- A make-believe aerial on a toy's remote. It has no electrical job.
- It stands up beside the child's hands and face, so a fall on it must not hurt. It will be bent and pulled, and must not come off.
- Datum: the outer end face of a tubular housing on the remote, 15 mm across outside and 11 mm inside.
- The housing's end wall is 2 mm thick with an 8.2 mm hole. Housing and hole are split lengthwise, half in each shell of the remote.
- One shell has a 2.9 mm peg across the housing, 5.5 mm below the datum.
- It should look like a stepped aerial, 50 to 65 mm tall.
- 50,000 a year.

A stiff rod this close to a face is the danger, so the post is soft TPE and bends away. It stands 57.5 mm tall in three steps, from 13 mm across at the foot to about 8 mm at the domed tip.

Soft material could be pulled through a plain hole. The split housing lets me shape the foot like a button: an 8 mm neck, 2.25 mm long, lies in the end wall, with the 13 mm shoulder outside and a 9.6 mm tail inside. The tail also has a 3.3 mm cross hole and hangs on the shell's peg, so a pull that squeezes the tail still meets the peg. Both are caught when the shells close, without glue.

A hollow from below, tapering from 6 to 4.6 mm and ending 5.5 mm under the tip, thins the wall. The post bends more easily and cools faster in the mould, which parts along the axis and has one slide for the hollow.

CAD program (build123d, mm):

```python
"""Remote post. Soft; it hangs on the peg, and the shells close on its neck."""

from build123d import *

REMOTE_WALL = 2
POST_BORE = [(3, -10), (2.3, 52)]  # (radius, height) of its hollow
POST_PEG_D, POST_PEG = 3, -5.5  # a peg of the front shell goes through its tail

neck, (mouth, tip) = -REMOTE_WALL - 0.25, POST_BORE
with BuildPart() as aerial:
    with BuildSketch(Plane.XZ):
        with BuildLine():
            Polyline((3.8, 54), (4, 38), (5.4, 38), (5.5, 35), (6.2, 35), (6.5, 0), (4, 0), (4, neck), (4.8, neck), (4.7, mouth[1]), mouth, tip, (0, tip[1]), (0, 57.5))
            TangentArc((0, 57.5), (3.8, 54), tangent=(1, 0))
        make_face()
    revolve(axis=Axis.Z)
    with Locations(Pos(0, 0, POST_PEG) * Rot(90, 0, 0)):
        Cylinder(POST_PEG_D / 2 + 0.15, 12, mode=Mode.SUBTRACT)

result = aerial.part
```
